This is the rear body of an electric cylinder. It holds the screw's thrust bearings and passes 46 kN, push or pull, to a trunnion ring in front. Measured forward from its rear mounting face, four bearings of 90 mm outside diameter fill 30 to 122 mm, held from behind by a screwed cover (M100x1.5) that must not work loose. The screw's 54 mm collar reaches on from the bearings to 134 mm. A 10 mm rubber stop ends at 142 mm, where an 85.5 mm nut meets it. The ring, 147 mm round with a 100 mm pilot bore 5.5 mm deep, sits at 168.5 mm; eight M8 x 70 screws pass through its 52 mm width on a 127 mm circle, the first at 22.5 degrees. Behind, it fits drives with a 145 mm recess, 5.5 mm deep, and four M10 threads on a 126 mm square. The space ahead of the bearings needs an M12x1.5 breather pointing 45 degrees down. We need 600 a year.

Thrust has to pass from the bearings to the ring in both directions, so one C45 body holds both seats. It is sawn from bar, turned and drilled. The rear flange stays 150 mm square to hold the four M10 screws; ahead of it the body is turned to the ring's 147 mm.

A 10 mm web stops the bearings at 122 mm. In pull it sees 46,000 / (π × 90 × 10) = 16 MPa in shear. A 78 mm recess in its face lets it touch only the outer ring, and its front face carries the rubber stop at 132 mm.

In push, the cover's thread takes the load, and each M8 screw pulls 5.8 kN on 18 mm of engagement. A radial M8 hole through the flange takes a set screw that locks the cover. The breather's port lies midway between two ring screws, so their holes don't meet.

The part in CadQuery (millimetres):

```python
"""Bearing housing. z runs forward from the rear mounting face, and y is up."""

import math
import cadquery as cq

FIT = 0.04
SLIP = 0.08
EDGE, LEAD_IN = 0.5, 1
RELIEF = 4
OVER = 0.6
CLEARANCE = {6: 6.6, 8: 9, 10: 11}
TRUNNION_Z = 194.5
HOUSING_D, SQUARE, SQUARE_CORNERS, FLANGE_T = 147, 150, 200, 23
CORNER_PITCH = 126  # four M10
SPIGOT_D, SPIGOT_L = 145, 5
PILOT_D, PILOT_L = 100, 5
BORE = 90  # ahead of the web
BEARING_OD = 90
BEARING_W = 23
BEARINGS = 4
STACK_Z, WEB_T, WEB_BORE, WEB_RECESS, WEB_RECESS_L = 30, 10, 68, 78, 2  # the web bears on the outer ring only
STACK_END = STACK_Z + BEARINGS * BEARING_W
COVER_THREAD = 100
COVER_SET_Z = 11
PORT, PORT_SPOT, PORT_SINK = 12, 20, 1.5  # M12x1.5
BREATHER_Z = 153
BREATHER_ANGLE = 225
RING_W = 52
RING_Z = TRUNNION_Z - RING_W / 2
RING_PCD = 127
RING_SCREWS = 8
RING_SCREW_L = 70


def radial(radius, angle, z):
    """A place on a round face, looking outward."""
    x, y = math.cos(math.radians(angle)), math.sin(math.radians(angle))
    return cq.Workplane(cq.Plane(origin=(radius * x, radius * y, z), xDir=(0, 0, -1), normal=(x, y, 0)))


def outline(profile):
    """The corners (radius, z) of a turned profile.
    It is given anticlockwise as (diameter, z), with a third size for a chamfer."""
    points, out = [cq.Vector(p[0] / 2, p[1]) for p in profile], []
    for k, (p, given) in enumerate(zip(points, profile)):
        if len(given) == 2:
            out.append(p)
            continue
        back, on = (points[k - 1] - p).normalized(), (points[(k + 1) % len(points)] - p).normalized()
        out += [p + back * given[2], p + on * given[2]]
    return [(p.x, p.y) for p in out]


def tap_depth(size, engaged):
    """Depths of thread and of drilled hole for a screw that goes so far in."""
    pitch = {6: 1, 8: 1.25, 10: 1.5}[size]
    return engaged + 2 * pitch, engaged + 4 * pitch


HOUSING = [
    (COVER_THREAD, -SPIGOT_L, LEAD_IN), (SPIGOT_D - FIT, -SPIGOT_L, EDGE), (SPIGOT_D - FIT, 0), (SQUARE_CORNERS, 0), (SQUARE_CORNERS, FLANGE_T),
    (HOUSING_D, FLANGE_T), (HOUSING_D, RING_Z), (PILOT_D - SLIP, RING_Z), (PILOT_D - SLIP, RING_Z + PILOT_L, EDGE), (BORE, RING_Z + PILOT_L, LEAD_IN),
    (BORE, STACK_END + WEB_T), (WEB_BORE, STACK_END + WEB_T, EDGE), (WEB_BORE, STACK_END + WEB_RECESS_L, EDGE), (WEB_RECESS, STACK_END + WEB_RECESS_L),
    (WEB_RECESS, STACK_END, EDGE), (BEARING_OD, STACK_END), (BEARING_OD, STACK_Z - RELIEF, LEAD_IN),
    (COVER_THREAD + OVER, STACK_Z - RELIEF), (COVER_THREAD + OVER, STACK_Z - 2 * RELIEF), (COVER_THREAD, STACK_Z - 2 * RELIEF)]

housing = cq.Workplane("XZ").polyline(outline(HOUSING)).close().revolve(360, (0, 0, 0), (0, 1, 0))

# the root of the flange
housing = (
    housing.edges("%CIRCLE")
    .filter(lambda e: abs(e.radius() - HOUSING_D / 2) < 0.001 and abs(e.Center().z - FLANGE_T) < 0.001)
    .fillet(1)
)
housing = housing.intersect(cq.Workplane("XY").box(SQUARE, SQUARE, 4 * RING_Z))

housing = housing.cut(
    cq.Workplane("XY").rarray(CORNER_PITCH, CORNER_PITCH, 2, 2).circle(CLEARANCE[10] / 2).extrude(FLANGE_T)
)

# tapped M8 holes for the ring's screws
thread, hole = tap_depth(8, RING_SCREW_L - RING_W)
for diameter, depth in ((8, thread), (6.8, hole)):
    housing = housing.cut(
        cq.Workplane("XY", origin=(0, 0, RING_Z))
        .polarArray(RING_PCD / 2, 180 / RING_SCREWS, 360, RING_SCREWS)
        .circle(diameter / 2)
        .extrude(-depth)
    )

# the breather's port
housing = housing.cut(
    radial(HOUSING_D / 2 - PORT_SINK, BREATHER_ANGLE, BREATHER_Z).circle(PORT_SPOT / 2).extrude(PORT_SINK)
)
housing = housing.cut(
    radial(HOUSING_D / 2 - PORT_SINK, BREATHER_ANGLE, BREATHER_Z).circle(PORT / 2).extrude(-HOUSING_D / 4)
)

housing = housing.cut(radial(0, 180, COVER_SET_Z).circle(8 / 2).extrude(SQUARE))

result = housing
```
